The waist of a painting robot is closed by a rubber lip seal, 280 x 310 x 15 mm, fixed in the base. The part that turns inside it is an aluminium casting, too soft and porous for a lip to run on. Give the lip a proper surface.

Take the downward-facing shoulder of the casting as datum. Below it is a machined spigot, 271.84 mm in diameter and 20 mm long. The seal lies from 2 to 17 mm below the shoulder, and its lip touches about 12.5 mm below. The casting is lowered into the seal from above. The joint turns at up to 150°/s, back and forth through 330°, and the lip drags with 10 N m at most. Overspray and solvent wipes reach the outer side. 300 a year.

The lip needs a hard, smooth, rustproof surface 280 mm across on an aluminium spigot. I make a separate ring of 420 stainless steel, which can be hardened, and turn, harden and grind it.

The ring is 20 mm long, the full length of the spigot, so it seats against the shoulder and covers the lip's line with 7.5 mm to spare below. Its 272 mm bore leaves 0.08 mm all round for adhesive. The drag of 10 N m is only 74 N at the bore, spread over 17,000 mm², so bonding is ample and no screw heads get in the seal's way.

The lower outer edge has a 1.2 mm chamfer, because the lip rides over it as the casting comes down. The bore has 0.5 mm chamfers at both ends. At 150°/s the surface passes the lip at 0.37 m/s, which is slow for a shaft seal.

The part in build123d (millimetres):

```python
"""J1 seal track, for the robot's waist. The casting's shoulder, the datum, is at z = 240, and the ring reaches down from it to z = 220."""

import math
from build123d import *

LEAD_IN = 0.5
DRUM_SEAL = (280, 310, 15)
TRACK_BORE = 272
RIM_Z = 240
FLOOR_Z = 220


def bevelled(profile):
    """The corners (radius, height) of a profile, in which a third number is a chamfer."""
    points = []
    for k, (r, h, *chamfer_size) in enumerate(profile):
        for s, g, *_ in (profile[k - 1], profile[(k + 1) % len(profile)]) if chamfer_size else ():
            t = chamfer_size[0] / math.hypot(s - r, g - h)
            points.append((r + (s - r) * t, h + (g - h) * t))
        if not chamfer_size:
            points.append((r, h))
    return points


def half_section(profile, plane=Plane.XY):
    return Face(Wire.make_polygon([plane.from_local_coords((r, 0, h)) for r, h in bevelled(profile)]))


def sleeve(outer, inner, start, end, over=0):
    """The profile of a seal's track: the lip comes onto it over the chamfer at its start. Over is what is left on it to be ground."""
    inner, outer = inner / 2 - over, outer / 2 + over
    return [(inner, start, LEAD_IN + over), (outer, start, 1.2 + over), (outer, end), (inner, end, LEAD_IN + over)]


J1_TRACK = (DRUM_SEAL[0], TRACK_BORE, FLOOR_Z, RIM_Z)

with BuildPart() as track:
    revolve(half_section(sleeve(*J1_TRACK)), Axis.Z)

result = track.part
```
